This link joins a robot's forearm-roll reducer to the forearm, with cables running through it. Datum: the reducer's output face, z = 0, forward positive.

- Output: 76 mm diameter, twelve M4 tapped holes on a 57 mm circle, and a locating pin with a 3 mm shank at radius 28.5 mm, 15°.
- The reducer's fixed housing, 90 mm across, ends at z = −3. The elbow's face is at z = −7.
- The forearm seats at z = 97. It has a 65.85 mm spigot 3 mm long, M6 screws at radius 39 mm (40°, 140°, 220°, 320°), and a second such pin at the same radius, 90°.
- A cable tube with a 31 mm spigot and a 49 mm flange mounts from the front with three M3 on a 41 mm circle.
- A 4 mm key at 90° marks zero against the elbow.
- Peak torque 98 N m; bending up to 412 N m.
- Splashed coolant. 400 a year.

Every interface is round and on one axis, so I turn the neck from 6061-T6 bar in two chuckings, drill both ends and paint it. A casting would need the same turning.

The bore is 66 mm. It takes the forearm's spigot, and it lets the twelve M4 heads, 64 mm across their outsides, go in from the front. They clamp a web 10 mm thick, which also carries the cable tube.

The tube section is 90 mm outside. In bending it sees 412,000 / 50,900 mm³ = 8 MPa, so stiffness and room for the M6 threads set the 12 mm wall.

At the rear, a 76 mm recess 2 mm deep centres the neck on the output. A collar of 112 mm reaches back over the reducer's housing with 1 mm clearance all round and stops 2 mm from the elbow. It carries the 4 mm zero notch. Each pin has a reamed 3 mm hole for its shank; the pins only set the angle.

The model, in FreeCAD:

```python
"""Forearm neck. Z points forward, as in the brief, but the reducer's output face lies on z = 243 here."""

import math
import FreeCAD as App
import Part
from FreeCAD import Vector

LEAD_IN = 0.5  # chamfer at the mouth of a seat
PITCH = {3: 0.5, 6: 1}
TAP_DRILL = {3: 2.5, 6: 5}
CLEAR = {4: 4.5}
DRILL_POINT = 140


def polar(radius, angle):
    return radius * math.cos(math.radians(angle)), radius * math.sin(math.radians(angle))


def ring(circle, count, start=0):
    return [polar(circle / 2, start + k * 360 / count) for k in range(count)]


def rise(run, angle):
    return run * math.tan(math.radians(angle))


def turned(profile):
    """A round piece from its half section (radius, z), revolved about Z. A third number is a chamfer on that corner."""
    corners = [Vector(p[0], 0, p[1]) for p in profile]
    points = []
    for i, here in enumerate(corners):
        if len(profile[i]) > 2:
            for other in (corners[i - 1], corners[(i + 1) % len(corners)]):
                points.append(here + (other - here).normalize() * profile[i][2])
        else:
            points.append(here)
    face = Part.Face(Part.makePolygon(points + points[:1]))
    return face.revolve(Vector(0, 0, 0), Vector(0, 0, 1), 360)


def holes(plane, points, d, depth, kind="drilled", through=False):
    """The tools for a set of like holes that enter a plane. kind: "drilled", "tapped" or "reamed". A blind hole ends in the drill's point."""
    r = d / 2
    if through:
        tool = Part.makeCylinder(r, depth, Vector(0, 0, -depth))
    else:
        core, deep = r, depth
        if kind == "tapped":
            core, deep = TAP_DRILL[d] / 2, depth + 3 * PITCH[d]
        elif kind == "reamed":
            core, deep = (d - 0.2) / 2, depth + 1.5
        foot = [(r, -depth), (core, -depth)] if core < r else []
        tip = -deep - rise(core, 90 - DRILL_POINT / 2)
        tool = turned([(0, 0), (r, 0), *foot, (core, -deep), (0, tip)])
    return [tool.transformed((plane * App.Placement(Vector(x, y, 0), App.Rotation())).toMatrix()) for x, y in points]


# strain wave reducer
J4_OUTPUT = (76, 21)  # diameter, height of its face
J4_OUTPUT_SCREWS = (57, 12, 4)  # circle, count, thread
J4_DOWEL = (28.5, 15)  # radius, angle

NOTCH = 4
NOTCH_DEPTH = 6

NECK_X, COLLAR_X, FORK_X = 238, 276, 340
COLLAR_R, NECK_R = 56, 45


def seen_from_behind(points):
    return [(x, -y) for x, y in points]


J4_SEAT_X = 222
J4_OUTPUT_X = J4_SEAT_X + J4_OUTPUT[1]
J4_TUBE_SPIGOT = (31, 6)
NECK_WEB_X, NECK_BORE, NECK_SKIRT, NECK_BLEND = 253, 66, 92, 6
NECK_SCREWS = [polar(39, a) for a in (40, 140, 220, 320)]
NECK_DOWEL_SHANK = 3
DOWEL_DEPTH = 6.5
NECK_DOWEL_AT = (39, 90)  # radius, angle

OUTPUT_FACE = App.Placement(Vector(0, 0, J4_OUTPUT_X), App.Rotation(Vector(1, 0, 0), 180))  # looks along -Z
FORK_FACE = App.Placement(Vector(0, 0, FORK_X), App.Rotation())

NECK_OUTPUT_HOLES = holes(OUTPUT_FACE, ring(*J4_OUTPUT_SCREWS[:2]), CLEAR[4], NECK_WEB_X - J4_OUTPUT_X, through=True)
NECK_TUBE_TAPS = holes(OUTPUT_FACE, ring(41, 3, 90), 3, NECK_WEB_X - J4_OUTPUT_X, "tapped", True)
NECK_OUTPUT_DOWEL_HOLE = holes(OUTPUT_FACE, seen_from_behind([polar(*J4_DOWEL)]), NECK_DOWEL_SHANK, DOWEL_DEPTH, "reamed")
NECK_FORK_TAPS = holes(FORK_FACE, NECK_SCREWS, 6, 12, "tapped")
NECK_DOWEL_HOLE = holes(FORK_FACE, [polar(*NECK_DOWEL_AT)], NECK_DOWEL_SHANK, DOWEL_DEPTH, "reamed")


def notch(start, end, z):
    """A zero notch: a slot along Y in a face that looks along -Z, from a point in the air to the middle of its round end."""
    half = NOTCH / 2
    a, b = Vector(half, end, z), Vector(half, start, z)
    c, d = Vector(-half, start, z), Vector(-half, end, z)
    edges = [
        Part.LineSegment(a, b).toShape(),
        Part.LineSegment(b, c).toShape(),
        Part.LineSegment(c, d).toShape(),
        Part.Arc(d, Vector(0, end - half, z), a).toShape(),
    ]
    return Part.Face(Part.Wire(edges)).extrude(Vector(0, 0, NOTCH_DEPTH))


NECK_NOTCH = notch(COLLAR_R + 6, COLLAR_R - 4, NECK_X)

NECK_PROFILE = [
    (NECK_SKIRT / 2, NECK_X, 0.5),
    (COLLAR_R, NECK_X, 1),
    (COLLAR_R, COLLAR_X, 3),
    (NECK_R, COLLAR_X, NECK_BLEND - 2),
    (NECK_R, FORK_X, 0.5),
    (NECK_BORE / 2, FORK_X, LEAD_IN),
    (NECK_BORE / 2, NECK_WEB_X),
    (J4_TUBE_SPIGOT[0] / 2, NECK_WEB_X, LEAD_IN),
    (J4_TUBE_SPIGOT[0] / 2, J4_OUTPUT_X),
    (J4_OUTPUT[0] / 2, J4_OUTPUT_X),
    (J4_OUTPUT[0] / 2, J4_OUTPUT_X - 2, LEAD_IN),
    (NECK_SKIRT / 2, J4_OUTPUT_X - 2),
]

neck = turned(NECK_PROFILE)
neck = neck.cut(NECK_OUTPUT_HOLES + NECK_TUBE_TAPS + NECK_FORK_TAPS + NECK_DOWEL_HOLE + NECK_OUTPUT_DOWEL_HOLE)
neck = neck.cut(NECK_NOTCH)

result = neck
Part.show(result)
```
